A generator's tube cage needs a tie between its two posts at each end, which also helps to carry the fuel tank. Datum: the point midway between the post axes, at the tie's height.
- Posts: upright round steel tubes, 28 mm across, axes 203 mm to each side. The tie joins both.
- Tank seats: two flat steel plates, tops 18 mm above the datum, 139 to 186 mm from the middle on each side. They reach 6 mm outward past the plane of the post axes and meet the tie from below.
- Load: half a full tank, 75 N at rest and 150 N on a bump, shared by the two seats.
- Room: 14 mm outward from the plane of the post axes, and 16 mm inward, where the tank's rim begins.
- The posts are already joined at the bottom, so the tie must go on from outside.
- Outdoors, wet. 40,000 a year.

A channel of 2 mm S235, 40 mm high and 19 mm deep, with its open side inward. The upper flange's underside lies 18 mm above the datum and laps each tank seat by 13 mm, and the weld runs along the flange's edge for the seat's full 47 mm. Bending hardly counts: 75 N at a seat's inner end, 64 mm from the post, is 4.8 N·m, about 3 MPa.

The web stands 10 to 12 mm outside the post axes, within the 14 mm allowed, and its ends butt on the tubes. The flanges are coped round the posts on the outer side. Inward of the axes they are cut straight, so the rail slides on from outside. The posts stand 378 mm apart, and flanges of that length would have no play. So each flange end, cope included, is cut back by 0.5 mm, which leaves the flanges 377 mm long there; the weld fills that gap. Notches 4.5 mm high clear the bends at each end.

At 40,000 a year a progressive die pierces, copes and bends it. The lower flange has two 4 mm drain holes. It is powder coated with the frame.

The model, in CadQuery:

```python
"""End rail.

The origin is the brief's datum. x runs along the rail, y points up and z outward,
so the open side, which faces inward on the generator, looks down here.
"""

import math
import cadquery as cq

TUBE_D = 28
POST_Y = 203
RAIL_W = 40
RAIL_T = 2
END_RAIL_D = 19
END_LIFT = 10
CROSS_W = 64
PLAY = 0.5  # at each flange end, so that the rail slides on between the posts


def channel(w, depth, t, lift, length):
    """Sheet channel along x, open downwards, its web's underside at z = lift; the inside radii are t."""
    edge = lift + t - depth
    outer = (
        cq.Workplane("XY", origin=(0, 0, edge))
        .box(length, w, depth, centered=(True, True, False))
        .edges("|X and >Z")
        .fillet(2 * t)
    )
    inner = (
        cq.Workplane("XY", origin=(0, 0, edge))
        .box(length, w - 2 * t, depth - t, centered=(True, True, False))
        .edges("|X and >Z")
        .fillet(t)
    )
    return outer.cut(inner)


def coped(w, depth, t, lift, span):
    """A section between two tubes at x = +-span: its web butts on them, its flanges are coped with play, its bends relieved."""
    ends = [(-span, 0), (span, 0)]
    side = (w - t) / 2
    under_web = cq.Workplane("XY", origin=(0, 0, -TUBE_D)).box(
        4 * span, 4 * CROSS_W, TUBE_D + lift - t, centered=(True, True, False)
    )
    tubes = (
        cq.Workplane("XZ", origin=(0, CROSS_W, 0))
        .pushPoints(ends)
        .circle(TUBE_D / 2 + PLAY)
        .extrude(2 * CROSS_W)
        .intersect(under_web)  # the web keeps its full length
    )
    copes = (
        cq.Workplane("XY", origin=(0, 0, -TUBE_D))
        .pushPoints(ends)
        .rect(TUBE_D + 2 * PLAY, 2 * CROSS_W)
        .extrude(TUBE_D)
    )
    relief_z = lift - t - 0.5
    reliefs = (
        cq.Workplane("XY", origin=(0, 0, relief_z))
        .pushPoints([(x, y) for x in (-span, span) for y in (-side, side)])
        .rect(TUBE_D, 3 * t + 1)
        .extrude(TUBE_D - relief_z)
    )
    length = 2 * (span - math.sqrt(TUBE_D ** 2 / 4 - lift ** 2))
    return channel(w, depth, t, lift, length).cut(tubes).cut(copes).cut(reliefs)


# drain holes
drains = (
    cq.Workplane("XZ")
    .pushPoints([(-POST_Y / 2, 0), (POST_Y / 2, 0)])
    .circle(4 / 2)
    .extrude(RAIL_W)
)

rail = coped(RAIL_W, END_RAIL_D, RAIL_T, END_LIFT, POST_Y).cut(drains)

result = rail
```
